Design the swinging gear case of the robot's right drive wheel. Datum: motor axis and mounting face; z outward, x rearward to the wheel.

- Motor: can 24.4 x 30.8 on the −z side, boss 6.4, two M3 holes 17 apart, square to x.
- Gears: 2 mm pins at x 15 and 33; 6 mm axle at x 55.8 in a bush 10 across and 10 long, from z 0.5. The largest gear, 37.1 across, is on the axle. A separate cover closes the case at z 16.
- The case swings 22° about the motor axis, in a bore of 28.5 through a 2 mm wall, from z −23 to −21. The cover carries the outer pivot. The upper stop is a flat roof 21.5 above the axle.
- The 70 mm wheel fills z −19.5 to −1.3.
- A spring hook pulls rearward with 8.5 N, 36 above the motor axis at z 14.5, through a slot 4.4 wide. The slot's rear end, at x 13.3, stops the lever at 22° and so is the lower stop.

Wheel load 12 N, shocks 40 N. Household dust. 60,000 a year.

One piece has to hold gear centres, turn in a bore and take the spring, so I mould it in nylon with 30% glass: stiff, and fit to slide.

It is a tub with 2 mm walls round two circles, radius 15 at the motor and 21.5 at the axle. The big end leaves the gear almost 1 of room and lands on the stop. A sleeve round the motor, 24 long, is the inner journal. It tapers from 28.5 to about 28.0, so in the bore it has roughly 0.4 of play and still leaves the mould.

The axle's bush is pressed into a post 13.8 across. The bore grips only near its floor and opens from there, so it can have draft. Bosses carry the two gear pins.

The spring's lever is 3 thick, to pass the slot, and 7 wide. At its root it sees 8.5 x 15.5 / 24.5 = 5.4 MPa. Three small screw bosses take the cover.

The part in build123d (millimetres):

```python
"""Right arm."""

import math
from build123d import *

THIN = 2
DRAFT = 0.75
BOSS = 6
PILOT = 2.3
SMALL_BOSS = 4.8
SMALL_PILOT = 1.7
INNER_R = THIN / 2
OUTER_R = 1.5 * THIN
SMALL_R = 0.6
SIDES = (1, -1)  # right, left
PINION, FIRST_WHEEL, FIRST_PINION = (0.5, 12, 0.3), (0.5, 48, -0.3), (0.6, 12, 0.3)
SECOND_WHEEL, SECOND_PINION, AXLE_GEAR = (0.6, 48, -0.3), (0.8, 12, 0.3), (0.8, 45, -0.3)
PIN_D = 2
CASE_H = 16


def centres(a, b):
    return a[0] * (a[1] + b[1]) / 2


def polar(r, angle, x=0, y=0):
    return x + r * math.cos(math.radians(angle)), y + r * math.sin(math.radians(angle))


FIRST_X = centres(PINION, FIRST_WHEEL)
SECOND_X = FIRST_X + centres(FIRST_PINION, SECOND_WHEEL)
ARM_L = SECOND_X + centres(SECOND_PINION, AXLE_GEAR)
ARM_OUTLINE, ARM_SCREWS = ((0, 0, 15), (ARM_L, 0, 21.5)), ((23, 16), (23, -16), (ARM_L + 22.5, 0))
LEVER_L = 36
LEVER_W = 7
LEVER_T = 3
SLEEVE_D = 28.4


def outline(*points):
    """A polygon; a third number rounds that corner."""
    face = Face(Wire.make_polygon([p[:2] for p in points]))
    for x, y, r in (p for p in points if len(p) > 2 and p[2]):
        face = face.fillet_2d(r, [face.vertices().sort_by_distance((x, y, 0))[0]])
    return face


def rect(x0, x1, y0, y1, r=0):
    return outline((x0, y0, r), (x1, y0, r), (x1, y1, r), (x0, y1, r))


def around(x, y, wide, long, r=0):
    return rect(x - wide / 2, x + wide / 2, y - long / 2, y + long / 2, r)


def disc(x, y, d):
    return Face(Wire.make_circle(d / 2, Plane((x, y, 0))))


def path(*points):
    """A closed outline of lines; a pair of points is an arc through the first to the second."""
    edges, here = [], points[0]
    for p in (*points[1:], points[0]):
        if isinstance(p[0], tuple):
            edges.append(Edge.make_three_point_arc(here, *p))
            p = p[1]
        elif math.dist(here, p) > 1e-6:
            edges.append(Edge.make_line(here, p))
        here = p
    return Face(Wire(edges))


def belt(circles, inset=0):
    """The outline round circles (x, y, r) that are listed anticlockwise."""
    ring = [(x, y, r - inset) for x, y, r in circles]
    normals = [math.degrees(math.atan2(b[1] - a[1], b[0] - a[0]) - math.acos((a[2] - b[2]) / math.dist(a[:2], b[:2]))) for a, b in zip(ring, ring[1:] + ring[:1])]
    points = []
    for (x, y, r), a, b in zip(ring, normals[-1:] + normals, normals):
        points += [polar(r, a, x, y), (polar(r, a + (b - a) % 360 / 2, x, y), polar(r, b, x, y))]
    return path(*points)


def merged(*faces):
    return faces[0].fuse(*faces[1:]).clean().faces()[0]


def prism(face, z0, z1, draft=DRAFT):
    """An extrusion that narrows by the draft on its way from z0 to z1."""
    solid = Solid.extrude(face.moved(Pos(0, 0, z0)), (0, 0, z1 - z0))
    flanks = [f for f in solid.faces() if abs(f.normal_at().Z) < 0.5]
    return solid.draft(flanks, Plane((0, 0, z0), z_dir=(0, 0, z1 - z0)), draft) if draft else solid


def plate(face, z0, z1):
    return prism(face, z0, z1, 0)


def rib(face, root, tip, draft=DRAFT):
    """A drafted extrusion that has the face at its tip."""
    return prism(face, tip, root, -draft)


def pin(x, y, z0, z1, d):
    return Solid.make_cylinder(d / 2, abs(z1 - z0), Plane((x, y, min(z0, z1))))


def post(x, y, root, tip, d, draft=DRAFT):
    """A drafted round post, d across at its tip."""
    high = abs(tip - root)
    return Solid.make_cone(d / 2 + high * math.tan(math.radians(draft)), d / 2, high, Plane((x, y, root), z_dir=(0, 0, tip - root)))


def turned(section, x=0, y=0):
    """A section (r, z) revolved about an upright axis."""
    return Solid.revolve(section.moved(Plane.XZ.location), 360, Axis.Z).moved(Pos(x, y))


def bush_seat(x, y, floor, mouth, d):
    """A bore that grips at its floor and is drafted from there to its mouth."""
    land = floor + math.copysign(min(2.8, abs(mouth - floor) / 4), mouth - floor)
    return turned(outline((0, floor), (d / 2, floor), (d / 2, land), (d / 2 + abs(mouth - land) / 90, mouth), (0, mouth)), x, y)


def lead_in(x, y, z, d, way, size=0.4):
    """The chamfer at the mouth of a hole that opens up (way = 1) or down (-1)."""
    return Solid.make_cone(d / 2 + size, d / 2 - 0.1, size + 0.1, Plane((x, y, z), z_dir=(0, 0, -way)))


def fuse(*solids):
    add(list(solids))


def cut(*solids):
    add(list(solids), mode=Mode.SUBTRACT)


def blend(radius, *solids):
    """Adds features, and rounds the inside corners where they meet the piece."""
    fuse(*solids)
    fillet(edges(Select.NEW), radius)


def corners(solid, inside=False):
    """The sharp outside edges of a solid, or the inside ones."""
    normals = {}
    for face in solid.faces():
        for edge in face.edges():
            normals.setdefault(edge, []).append(face.normal_at(edge @ 0.5))
    return [edge for edge, ways in normals.items() if ways[0].get_angle(ways[-1]) > 5 and (ways[0].cross(ways[-1]).dot(edge % 0.5) < 0) == inside]


def rounded(solid, radius, open_at):
    """A body with its outside edges rounded, but for those at the level where the piece is open."""
    return solid.fillet(radius, [edge for edge in corners(solid) if abs((edge @ 0.5).Z - open_at) > 0.01])


def common(a, b):
    return max(a.intersect(b).solids(), key=lambda s: s.volume)


def gear_tub(circles, high, screws, pins, motor, holes, hole_d, boss_d, outer_r=OUTER_R, under=()):
    """motor: (x, y, heading of its two screws); pins: (x, y, top of the pin's boss); under: what stands on the motor's side."""
    deep = {BOSS: 9.6, SMALL_BOSS: 5.2}
    room = belt(circles, THIN).cut(*(disc(x, y, d - 0.1) for x, y, d in screws)).faces().sort_by(SortBy.AREA)[-1]
    room = room.fillet_2d(1.3 * INNER_R, [v for v in room.vertices() if any(math.dist((v.X, v.Y), (x, y)) < d / 2 for x, y, d in screws)])
    with BuildPart() as tub:
        add(rounded(prism(belt(circles), high, 0), outer_r, high))
        fuse(*(post(x, y, high, 0, d) for x, y, d in screws), *under)
        cut(rounded(prism(room, high + 0.1, THIN), INNER_R, high + 0.1))
        blend(SMALL_R, *(post(x, y, 1, top, 4.8) for x, y, top in pins))
        cut(*(pin(x, y, 1, 12, PIN_D - 0.02) for x, y, _ in pins), *(lead_in(x, y, top, PIN_D, 1, 0.3) for x, y, top in pins), *(post(x, y, high + 1, high - deep[d], (PILOT if d == BOSS else SMALL_PILOT) - 0.1) for x, y, d in screws),
            *(post(x, y, -0.1, high - deep[d] - 1.4, d - 3.1) for x, y, d in screws),
            pin(*motor[:2], -1, 3, boss_d + 0.2), *(pin(*polar(s * holes / 2, motor[2], *motor[:2]), -1, 3, hole_d) for s in SIDES))
    return tub.part


def sized(spots, d):
    return [(x, y, d) for x, y in spots]


TUB_PINS = ((FIRST_X, 0, 2.8), (SECOND_X, 0, 6.5))
side = 1

# the sleeve round the motor is the arm's inner journal
sleeve = turned(outline((11, 0), (11, 4), (15.6, 4), (15.6, 0), (SLEEVE_D / 2 + 0.05, 0, INNER_R), (SLEEVE_D / 2 - 0.18, -24), (12.58, -24), (12.35, 0, SMALL_R)))
with BuildPart() as arm:
    add(gear_tub(ARM_OUTLINE, CASE_H, sized(ARM_SCREWS, SMALL_BOSS), TUB_PINS, (0, 0, 90), 17, 3.3, 6.4, under=[common(sleeve, prism(belt(ARM_OUTLINE), CASE_H, -24))]))
    # seat of the axle's bush; spring lever
    blend(INNER_R, post(ARM_L, 0, 1, 10.3, 13.8))
    fuse(post(ARM_L, 0, 0, -0.6, 13.8))
    eye = -side * LEVER_L
    lever = merged(belt(((0, -side * 16.7, LEVER_W / 2), (0, eye, LEVER_W / 2))), outline(*((x, -side * y) for x, y in ((-10, 9), (15, 9), (15, 16.4), (3, 20.5), (-3, 20.5))[::-side])))
    fuse(plate(lever.cut(belt(ARM_OUTLINE, 1)).faces()[0], CASE_H - LEVER_T, CASE_H), rib(around(0, -side * 17, 1.6, 6), CASE_H - 1, 1))
    cut(bush_seat(ARM_L, 0, 0.5, 12, 9.92), pin(ARM_L, 0, -1, 1, 8), lead_in(ARM_L, 0, 10.3, 10.2, 1), pin(0, eye, 10, 20, 3))

result = arm.part
```
